A drone of 12.6 kg stands on two legs, each with one strut leaning 20° from vertical, its foot outward. Design that strut. Datum: its lower end, measured along its axis.

The lower end stands in a slit aluminium socket for a 20 mm round, 18 mm deep; a 3 mm pin crosses it at 10 mm, in the plane of the lean. The upper end goes 18 mm into a similar clamp whose stop is at 250 mm; there a 3 mm pin crosses at 243 mm, at right angles to the first.

On landing in a drift, the skid pushes straight up with 250 N and level, away from the body, with 62 N, both at a point on the strut's axis 17 mm below the datum. Some spring in the leg is welcome, as nothing else softens the landing much. It lands on grass and gravel, in dry weather. Build quantity is 400 a year.

Bending decides this part. Across the strut the landing force is 250 x sin 20° + 62 x cos 20° = 144 N, and it acts 249 mm from the upper clamp's mouth: 35.8 N m.

A tube of 20 mm with a 2 mm wall has a section modulus of 464 mm³, so it sees 77 MPa. Phenolic laminate stands roughly 100. A 1 mm wall would see 133 MPa and break. The laminate is also springy: at 7 GPa the upward push alone moves the foot about 14 mm across the strut, nearly 5 mm of it upward, which softens the landing.

I saw stock tube to 250 mm and drill it in a jig. The two cross holes are 3.2 mm, so the pins pass freely and grip in the metal. The upper hole lies on the neutral axis of the landing moment. The lower one cuts the stressed sides, but the moment there is only about a tenth.

The model, in FreeCAD:

```python
"""Strut."""

import FreeCAD as App
import Part
from FreeCAD import Vector

CLEAR = {2: 2.2, 2.5: 2.7, 3: 3.2, 4: 4.3}  # ISO 273, close
LEG_D = 20
LEG_WALL = 2
LEG_L = 250
STRUT_START = 17
TEE_PIN_Z = 27
LEG_STOP_T = 4
LEG_PIN_Z = -11

STRUT_HOLES = [
    (TEE_PIN_Z - STRUT_START, Vector(1, 0, 0)),
    (LEG_L + LEG_STOP_T + LEG_PIN_Z, Vector(0, 1, 0)),
]

strut = Part.makeCylinder(LEG_D / 2, LEG_L)
strut = strut.cut(Part.makeCylinder(LEG_D / 2 - LEG_WALL, LEG_L))
for z, across in STRUT_HOLES:
    start = Vector(0, 0, z) - across * LEG_D
    strut = strut.cut(Part.makeCylinder(CLEAR[3] / 2, 2 * LEG_D, start, across))

result = strut
Part.show(result)
```
